Two small wings flap on a common pin, and this part holds that pin at the front of the head. The pin's axis is the datum: x along it, y toward the crank, z up.

- Pin: hardened steel, 2.5 h6, inserted from the +x or the -x side. It must neither turn nor creep out.
- The wing roots take up 17.9 along the pin, centred, with end play of 0.1 to 0.3. They sweep up to 7 behind its axis.
- Head frame: a flat plate 25 wide. Its underside lies at z = 0, and it begins at y = 23.
- The frame has 2 mm dowel holes at (±8.5, 30.5), and clearance holes for M2 screws from above at (0, 27) and (0, 34).
- A gear turns below the frame, and its edge comes to y = 38.5.
- The rods load the pin with 18 N along y, reversing up to 30 times a second.
- 2 a year; low mass.

The pin must be gripped, but two tight eyes would be a mistake. Pressing the pin through the first leg, which has nothing behind it, would bend that leg onto the wing roots. So the leading eye is 2.5 mm, in which the pin slides, and the trailing eye is 2.48 mm and grips it. Both are reamed in line, the second through the first.

The fork is milled from 7075. A plate 2 mm thick lies under the frame, with eyes 4 mm high at its front. The gap is 18.1 mm, which leaves 0.2 mm of end play, and it reaches 10 mm behind the pin.

Each leg is 3.45 x 2 mm and takes 9 N, 1 mm off its middle: 1.3 MPa of tension and 3.9 MPa of bending. Two reamed dowel holes square the hinge, and two M2 threads hold the fork.

The model, in CadQuery:

```python
"""Hinge fork."""

import cadquery as cq

PRESS = 0.02  # interference of a press fit in metal
LEAD_IN = 0.3  # chamfer on small fits
FRAME_W = 25
FRAME_T = 2
FORK_Y, FORK_EYE, FORK_GAP, FORK_DEEP = (-2.5, 37.5), 5, 18.1, 10
FORK_SCREWS = [(0, 27), (0, 34)]  # M2
FORK_DOWELS = [(-8.5, 30.5), (8.5, 30.5)]  # they square the hinge to the frame
DOWEL_D = 2
HINGE_D = 2.5
HINGE_BORES = (HINGE_D, HINGE_D - PRESS)  # in the fork: the pin goes in from +x and slides through the leading eye, H7 on h6, and the trailing eye, at -x, grips it
UP = (True, True, False)

plate = cq.Workplane("XY", origin=(0, sum(FORK_Y) / 2, -FRAME_T)).box(
    FRAME_W, FORK_Y[1] - FORK_Y[0], FRAME_T, centered=UP
)
eyes = cq.Workplane("XY").box(FRAME_W, FORK_EYE, FRAME_T, centered=UP)
gap = cq.Workplane("XY").box(FORK_GAP, 2 * FORK_DEEP, 2 * FRAME_T).edges("|Z").fillet(3)

result = (
    plate.union(eyes)
    .cut(gap)
    .copyWorkplane(cq.Workplane("YZ", origin=(FRAME_W / 2, 0, 0)))
    .pushPoints([(0, 0)])
    .cskHole(HINGE_BORES[0], HINGE_BORES[0] + 2 * LEAD_IN, 90, depth=FRAME_W / 2)
    .pushPoints([(0, 0)])
    .hole(HINGE_BORES[1])
    .copyWorkplane(cq.Workplane("XY"))
    .pushPoints(FORK_DOWELS)
    .cskHole(DOWEL_D, DOWEL_D + 2 * LEAD_IN, 90)
    .pushPoints(FORK_SCREWS)
    .hole(2)
)
```
